Middle piece of the black frame over a robot's side opening; it holds the side camera. Datum: a line in the plane of the side plate's outer face, 3 above the plate's upper edge; d runs down the plate, h outward.

- Visible faces: from d 58, h 53.7 at 45° down to d 92, h 19.7, then straight in to the plane of the plate's outer face. The plate itself ends at d 88.
- M3 screws come through the plate at d 77, 60 either side of the middle.
- Camera: snout 79.6 x 11.6 with round ends, centred on the sloping face at d 74, h 37.5, looking square out of it. Its body, 90 x 20 x 12, is bonded behind.
- A light cover's inner face runs from d 58, h 53.7 to d 44, h 39.6. A light strip 10 wide and 3 high goes under it, 4 clear.

Neighbouring pieces begin 80 from the middle on both sides. About 125 m of straight frame a year has these same faces; of this piece we need 80. Indoors, wiped clean.

With 125 m of the same faces needed each year, a die of our own pays, so this is an extruded 6063-T6 profile: sawn, slotted on the router, tapped and powder coated.

One section does several jobs. Walls of 1.6 mm form the sloping face and the return to the plate. A foot 3 mm thick runs from d 69 to 92 and takes the M3 threads, so no screw shows. It lies on the plate as far as d 88 and covers the plate's edge with its last 4 mm. Behind the upper edge a channel 14.8 wide and 7 deep holds the light strip, and its two edges carry the light cover.

The length is 159.4 mm, which leaves a 0.3 mm share of the seam at each end. The camera's slot is 80 x 12, or 0.2 mm of room all round the snout. It lies 8 mm below the light channel's wall, so the camera's body fits behind the face.

The part in FreeCAD (millimetres):

```python
"""Camera bezel.

The origin is on the brief's datum line, at the middle of the piece, and X runs along it. Y and Z (u and v) lie at 45 degrees to the plate:
Y runs outward and down, square to the sloping face, and Z inward and down. So d = (Y + Z) * C45 and h = (Y - Z) * C45.
"""

import math
import FreeCAD as App
import Part
from FreeCAD import Vector

OPAL = 3
C45 = math.sqrt(0.5)
CHAMFER_W = 79
OPENING_DEPTH = 92
PROFILE_T = 1.6
BEZEL_SCREW_DEPTH = 77
FOOT_T = 3
LIGHT_W = 20
SIDE_CAMERA = (80, 12)
CAMERA_SEAM = 80
SEAM = 0.6
CAMERA_BEZEL_SCREW = 60


def slot(length, width, y, z):
    """A slot face square to Y, its length along X, centred on x = 0."""
    r = width / 2
    x = length / 2 - r
    return Part.Face(Part.Wire([
        Part.LineSegment(Vector(-x, y, z - r), Vector(x, y, z - r)).toShape(),
        Part.Arc(Vector(x, y, z - r), Vector(x + r, y, z), Vector(x, y, z + r)).toShape(),
        Part.LineSegment(Vector(x, y, z + r), Vector(-x, y, z + r)).toShape(),
        Part.Arc(Vector(-x, y, z + r), Vector(-x - r, y, z), Vector(-x, y, z - r)).toShape(),
    ]))


def on_plate(depth, off=0):
    return (depth + off) * C45, (depth - off) * C45


RIDGE_V = OPENING_DEPTH / C45 - CHAMFER_W
BEZEL_BACK, CHANNEL = CHAMFER_W - PROFILE_T, CHAMFER_W - LIGHT_W + 2
BEZEL_SECTION = [
    (CHAMFER_W, OPAL), (CHAMFER_W, RIDGE_V), on_plate(OPENING_DEPTH), on_plate(69), on_plate(69, FOOT_T), on_plate(OPENING_DEPTH - PROFILE_T, FOOT_T), (BEZEL_BACK, RIDGE_V - 0.7),
    (BEZEL_BACK, 10 + PROFILE_T), (CHANNEL, 10 + PROFILE_T), (CHANNEL, OPAL), (CHANNEL + PROFILE_T, OPAL), (CHANNEL + PROFILE_T, 10), (BEZEL_BACK, 10), (BEZEL_BACK, OPAL),
]  # with the light strip's channel
PLATE_NORMAL = Vector(0, -C45, C45)


def tapped_foot(depth, places):
    height = 2 * FOOT_T + 1
    return [
        Part.makeCylinder(3 / 2, height, Vector(x, *on_plate(depth)) - PLATE_NORMAL * (height / 2), PLATE_NORMAL)  # M3
        for x in places
    ]


CAMERA_BEZEL_L = 2 * CAMERA_SEAM - SEAM
SIDE_CAMERA_V = 26


def slotted_bezel(length, opening, v, screw):
    points = [Vector(-length / 2, y, z) for y, z in BEZEL_SECTION]
    body = Part.Face(Part.makePolygon(points + points[:1])).extrude(Vector(length, 0, 0))
    window = slot(*opening, BEZEL_BACK, v).extrude(Vector(0, PROFILE_T, 0))
    return body.cut([window] + tapped_foot(BEZEL_SCREW_DEPTH, (-screw, screw)))


bezel = slotted_bezel(CAMERA_BEZEL_L, SIDE_CAMERA, SIDE_CAMERA_V, CAMERA_BEZEL_SCREW)

result = bezel
Part.show(result)
```
